Lower half of a two-blade propeller clamp, on a motor that reaches 2,400 rpm. A strap above ties the outer ends of the blade bolts. Four per craft, 1,200 a year.

Datum: rotor axis, at the rotor's flat top.

- Rotor: four M5 threads at (±12, ±15).
- Shaft: 17 mm diameter up to 6 mm high, then M12. A 24 mm washer and a lock nut clamp down on the hub with up to 25 kN.
- Blades: M8 bolts at x = ±46, screwed into the hub. The blades fold about them on 40 mm washers that lie 8 mm up; their roots have a round end of 21 mm radius and straight flanks 42 mm apart. For stowage they fold by up to 94°.

Loads: 31 N m of torque; each blade pulls outward with 5 kN (0.25 kg at 0.32 m) and lifts its root with up to an estimated 72 N m. Spray and dust.

The blades' lift governs. If the hub alone took 72 N m at the tapped hole, the stress would be 72,000 / 382 mm³ = 188 MPa. That suits 7075, milled from plate in two set-ups. The outward pull adds only 5,000 / 286 mm² = 17 MPa.

The plate is 132 x 44 x 8 mm with round ends, so it carries the full width of the washers. Its middle, 40 mm long, is 10 mm thick and stays 5 mm clear of the roots' round ends. Its corners, 26 mm inward of the bolt and 22 mm to the side, are nearer to the flanks of a folded blade: 26 × sin 94° + 22 × cos 94° - 21 = 3.4 mm. A blade that swings on meets them at about 102°.

The bore is 17 mm for the lowest 6.5 mm, to centre on the shaft, then closes in to 12.5 mm. The nut's washer so bears on 320 mm², at 78 MPa.

Torque goes through the four M5 screws, 19 mm from the axis: 31 / (4 × 0.019) = 0.4 kN each. The blade bolts' threads run through the full 8 mm.

CAD program (FreeCAD, mm):

```python
"""Blade hub."""

import FreeCAD as App
import Part
from FreeCAD import Vector

BEARING_BORE = 17
HUB_T = 8
HUB_W = 40
HUB_BLOCK = (40, 44, 10)
HUB_SCREWS = (24, 30)
HUB_SEAT_L = 6.5  # the shaft's seat ends this far up the hub; above it the bore closes in under the nut's washer
PIVOT_R = 46
PIVOT_D = 8
CLEAR = {3: 3.4, 4: 4.5, 5: 5.5, 6: 6.6, 8: 8.4}
SIDES = (1, -1)


def grid(size):
    return [(a * size[0] / 2, b * size[1] / 2) for a in SIDES for b in SIDES]


def slot(length, width):
    r = width / 2
    x = length / 2 - r
    edges = [
        Part.LineSegment(Vector(-x, -r, 0), Vector(x, -r, 0)).toShape(),
        Part.Arc(Vector(x, -r, 0), Vector(x + r, 0, 0), Vector(x, r, 0)).toShape(),
        Part.LineSegment(Vector(x, r, 0), Vector(-x, r, 0)).toShape(),
        Part.Arc(Vector(-x, r, 0), Vector(-x - r, 0, 0), Vector(-x, -r, 0)).toShape(),
    ]
    return Part.Face(Part.Wire(edges))


def bore(x, y, d):
    return Part.makeCylinder(d / 2, HUB_BLOCK[2] + 2, Vector(x, y, -1))


SHAFT_THREAD = 12
HUB_CLEAR = [bore(x, y, CLEAR[5]) for x, y in grid(HUB_SCREWS)]
HUB_BORE = bore(0, 0, SHAFT_THREAD + 0.5)
HUB_SEAT = [
    Part.makeCylinder(BEARING_BORE / 2, HUB_SEAT_L),
    Part.makeCone(BEARING_BORE / 2 + 0.3, BEARING_BORE / 2, 0.3),
]
HUB_HOLES = HUB_CLEAR + [bore(side * PIVOT_R, 0, PIVOT_D) for side in SIDES] + [HUB_BORE]


def make_blade_hub():
    part = slot(2 * PIVOT_R + HUB_W, HUB_BLOCK[1]).extrude(Vector(0, 0, HUB_T))
    block = Part.makeBox(HUB_BLOCK[0], HUB_BLOCK[1], HUB_BLOCK[2] - HUB_T,
                         Vector(-HUB_BLOCK[0] / 2, -HUB_BLOCK[1] / 2, HUB_T))
    part = part.fuse(block).removeSplitter()
    for hole in [*HUB_HOLES, *HUB_SEAT]:
        part = part.cut(hole)
    return part.removeSplitter()


result = make_blade_hub()
Part.show(result)
```
